Spindle for a drone's direct-drive rotor, which turns at up to 6,300 rpm in an open, damp pod. The magnets and the propeller are both fixed to the bell, so drive torque doesn't pass through the spindle.

Heights are along the axis, from the arm's centre line.

- Two bearings, 10 × 22 × 6 mm, at 1 to 7 and 21 to 27. A light retaining compound, set under the wave washer's preload, fixes their inner rings to the spindle.
- Below the lower bearing: a 0.8 mm shim and a 10 × 1 mm DIN 471 circlip, which needs a groove 9.6 mm across and 1.1 mm wide.
- A wave washer, 10.2 mm inside, at 27 to 27.8.
- Rotor bell: 10 mm bore from 27.8 to 41.5; must not slip or wobble.
- Propeller: rests on the bell at 41.5, with a 13.1 mm bore 10 mm deep, to be centred.
- Lift: 116 N upward from the bell.
- Six per aircraft, 600 a year.

Lift is a light load: 116 N on the 9.6 mm groove section is 1.6 MPa. The bearings set the diameter, so I can choose steel for rust resistance and easy cutting. That is stainless 303, turned from bar, with a centre hole in the lower end for the tailstock.

The bearing length is ground to 9.98 mm, so the bearings slide on. The retaining compound fills the 0.02 mm of play; without it the shaft would creep and wobble in the inner rings. Above it the shaft grows to 10.04 mm, which is 0.04 mm over the bell's bore, for a press fit 13.7 mm long. A short taper between the two starts the press.

The head is 13 mm across and sits on top of the bell. It does two jobs: the bell lifts against it, so thrust doesn't depend on the press fit, and it centres the propeller with 0.1 mm of play. From the head, lift runs down the shaft to the circlip, the shim and the lower bearing.

The part in FreeCAD (millimetres):

```python
"""Motor shaft."""

import math
import FreeCAD as App
import Part
from FreeCAD import Vector

PROP_Z = 41.5
SHAFT_OUT = [(9.4, -2.5), (9.98, -2.2), (9.98, 27.2), (10.04, 27.7), (10.04, PROP_Z), (13, PROP_Z), (13, PROP_Z + 4), (12, PROP_Z + 4.5)]
CLIP_GROOVE = (9.6, -0.8, 1.1)  # DIN 471, 10 x 1
CENTRE_HOLE = 2


def turned(outside, inside=None):
    """A body of revolution about z."""
    inside = inside or [(0, outside[0][1]), (0, outside[-1][1])]
    points = [Vector(d / 2, 0, z) for d, z in outside + inside[::-1]]
    profile = Part.Face(Part.makePolygon(points + points[:1]))
    return profile.revolve(Vector(0, 0, 0), Vector(0, 0, 1), 360)


def ring(outer, inner, low, high):
    return turned([(outer, low), (outer, high)], [(inner, low), (inner, high)])


def centre_hole(z, deep=CENTRE_HOLE):
    """For the tailstock, in an end that faces down."""
    return turned([(2 * deep * math.tan(math.radians(30)), z), (0.01, z + deep)])


shaft = turned(SHAFT_OUT)
shaft = shaft.cut(centre_hole(SHAFT_OUT[0][1]))
d, z, wide = CLIP_GROOVE
shaft = shaft.cut(ring(12, d, z, z + wide))

result = shaft
Part.show(result)
```
